- One pin for two jobs on a folding drone: the hinge of each arm, and the post that each arm's latch turns on.
- It stands upright between two aluminium plates (6061-T6, 1.5 mm) with 25 mm between their faces.
- The plates are pierced 4.1 mm at both ends of a latch post; at a hinge, 4.1 above and 5.4 below.
- The arm turns on two plain plastic bearings, bored to suit the pin, up to 10 mm outside. Each bears over 11.9 mm, from 0.5 to 12.4 mm from mid-height.
- Worst load: a thrust moment of 18.4 N m across the pin, which the plates take as 690 N each.
- Nothing may move in the thin plates' holes, or they wear.
- Dust and damp; replaceable with hand tools.
- 800 a year.

Thin sheet is a poor bearing, so the pin must not turn or shift in it. I make it a hollow spacer, 25 mm long, that an M4 bolt clamps between the plates with about 3.5 kN; friction then carries the 690 N.

At the lower hinge plate the end face bears only between 5.4 and 7.35 mm. That is 19.5 mm² and 180 MPa, which 6061-T6 stands.

The outside is 7.95 mm, for bearings that run at 8.0 and still leave a wall in their 10 mm seat. The plate's 690 N acts about 6.8 mm from the bearing's middle: 4.7 N m on 46 mm³, or roughly 100 MPa.

The 4.1 bore fits the bolt closely, so the bolt places the pin. Journal and bore are turned in one chucking from 420 stainless, which keeps them concentric. Both outer edges have a 0.3 chamfer, to enter the plastic without scraping it.

The model, in build123d:

```python
"""Pivot pin. A hollow pin, for the arm and for the pawl. An M4 bolt at 2.8 N m clamps it between the plates with 3.5 kN, so that friction (900 N) takes the arm's 690 N and nothing moves in their holes. The pin stands on z = 0, so mid-height is at z = 12.5."""

from build123d import *

GAP = 25  # between the faces of the two plates
M4_FIT = 4.1
PIVOT_D, PIVOT_PLAY, PIN_CHAMFER = 8, 0.05, 0.3
UP = (Align.CENTER, Align.CENTER, Align.MIN)

with BuildPart() as part:
    Cylinder((PIVOT_D - PIVOT_PLAY) / 2, GAP, align=UP)
    chamfer(part.edges().filter_by(GeomType.CIRCLE), PIN_CHAMFER)
    Cylinder(M4_FIT / 2, GAP, align=UP, mode=Mode.SUBTRACT)

result = part.part
```
